- Job: foot of the pedestal under a welding robot; it passes the robot's loads into a concrete floor.
- Datum: centre of the plate.
- Above: a square steel column, 200 mm outside, welded on centre.
- Below: four M16 studs bonded in the concrete, on a 400 mm square, with 30 mm washers.
- The pedestal is levelled with four jack screws outside the column, in holes of 16 mm.
- Load in a crash: 7,000 N m of tilting in any direction, 5,400 N m of twist, 3 kN down.
- Floor space: 600 x 600 mm.
- Dry welding shop, with spatter.
- 600 a year.

Tilting over a corner is the worst case. One stud then pulls 7,000 / 0.566 = 12.4 kN, at 148 mm from the column's corner. Even if only 300 mm of plate bears it at that corner, a thickness of 16 mm sees about 143 MPa, which S235 bears without yielding.

The plate is 520 mm square, which leaves 60 mm from each stud to the edge and stays inside the floor space. Its corners are rounded to 20 mm.

It is a flat part with round holes only, so it is laser-cut in one pass, then welded to the column and painted. The stud holes are 18 mm, which gives 2 mm of play for studs set in drilled concrete. The jack screws have four 16 mm holes on 460 by 330 mm, clear of studs and column.

CAD program (CadQuery, mm):

```python
"""Floor plate."""

import cadquery as cq

CLEARANCE = {3: 3.4, 4: 4.5, 5: 5.5, 6: 6.6, 8: 9, 10: 11, 12: 13.5, 16: 18}
FLOOR_PLATE, FLOOR_THICK, ANCHOR_SQUARE, JACK_SQUARE = 520, 16, 400, (330, 460)

plate = (
    cq.Workplane("XY")
    .box(FLOOR_PLATE, FLOOR_PLATE, FLOOR_THICK, centered=(True, True, False))
    .edges("|Z")
    .fillet(20)
    .faces(">Z")
    .workplane(origin=(0, 0, FLOOR_THICK))
    .rarray(ANCHOR_SQUARE, ANCHOR_SQUARE, 2, 2)
    .hole(CLEARANCE[16])
    .faces(">Z")
    .workplane(origin=(0, 0, FLOOR_THICK))
    .rarray(JACK_SQUARE[1], JACK_SQUARE[0], 2, 2)  # holes for the jack screws
    .hole(2 * 8)
)

result = plate
```
